This part closes the end of an open furnace tray; each tray has two, so 4,000 a year.

Take the seam plane as x = 0, outward positive, and the tray's underside as z = 0. At x = 0 it joins a U-shaped trough of clear quartz glass: 25 mm wide, 12 mm high, 1.5 mm thick, with R4 outside lower corners and R0.5 rim edges. The joint must hold melts. You have 8 mm of length.

On one end of the tray a handle is fused to the outer face. Its foot is 12.5 mm wide and 4.8 mm high, centred at z = 9, and needs a flat face under it. It passes on a brief outward tug of 30 N. The other end leads into a quartz tube with a square-cut mouth and must not chip there. Both ends are to be the same part.

Expect 1100 °C for a day, short peaks at 1200 °C, and acid cleaning.

The seam has to be melted tight to a quartz trough, so the wall is quartz glass too. It is cut from flat plate, eased on a wet belt, and rounded in the flame once welded on.

Thickness comes from the tug. Across the 22 mm between the trough's sides, 30 × 22 / 4 = 165 N mm bends a section 10.5 mm deep. In 1.5 mm plate that is 42 MPa, close to the 48 MPa at which quartz breaks. In 3 mm plate it is about 10 MPa.

The same 3 mm allows an R3 outer edge round the sides and floor, which rides over the tube's mouth without a sharp corner to chip. This leaves a flat 19 mm wide, from z = 3 to 11.5. The handle's foot covers z = 6.6 to 11.4, so it fits.

The outline repeats the trough's, R4 corners included. The rim edges are R0.5 and turn into those of the side walls, so no nick is left at the seam.

The part in OpenSCAD (millimetres):

```openscad
// End wall. Flat plate with the trough's outline and rounded edges; it butts on the trough at x = 0.

$fn = 96;

WIDTH = 25;
HEIGHT = 12;
WALL = 1.5;
END_WALL = 3;  // takes the handle's pull; the plain end is as thick, to hold its outside radius
CORNER_R = 4;  // outside, along the floor
RIM_R = 0.5;  // edges of the rim, bevelled and then rounded by the fire polish
END_R = END_WALL;  // outside, round the sides and floor at each end
EPS = 0.01;

// Disc on z = 0, as thick as the radius that rounds its upper edge
module button(r, edge_r, angle = 360) {
    rotate_extrude(angle = angle)
        intersection() {
            square([r, edge_r]);
            hull() {
                square([r - edge_r, edge_r]);
                translate([r - edge_r, 0]) circle(edge_r);
            }
        }
}

// Profile of the trough's opening at the rim, flared by the rounded edges
module opening(width) {
    difference() {
        translate([-width / 2 - RIM_R, HEIGHT - RIM_R])
            square([width + 2 * RIM_R, RIM_R + EPS]);
        for (side = [-1, 1])
            translate([side * (width / 2 + RIM_R), HEIGHT - RIM_R])
                circle(RIM_R);
    }
}

module plate() {
    hull()
        for (side = [-1, 1]) {
            translate([0, side * (WIDTH / 2 - CORNER_R), CORNER_R])
                rotate([0, 90, 0])
                    button(CORNER_R, END_R);
            translate([0, side * (WIDTH / 2 - END_R), HEIGHT - RIM_R])
                rotate([0, 0, -90])
                    button(END_R, RIM_R, angle = 180);
        }
}

difference() {
    plate();
    // The rim is rounded with the side walls, so that it runs into the trough's without a nick
    intersection() {
        translate([-END_WALL / 2, 0, 0])
            rotate([90, 0, 0])
                linear_extrude(2 * WIDTH, center = true)
                    opening(END_WALL);
        rotate([90, 0, 90])
            linear_extrude(4 * END_WALL, center = true)
                opening(WIDTH - 2 * WALL);
    }
}
```
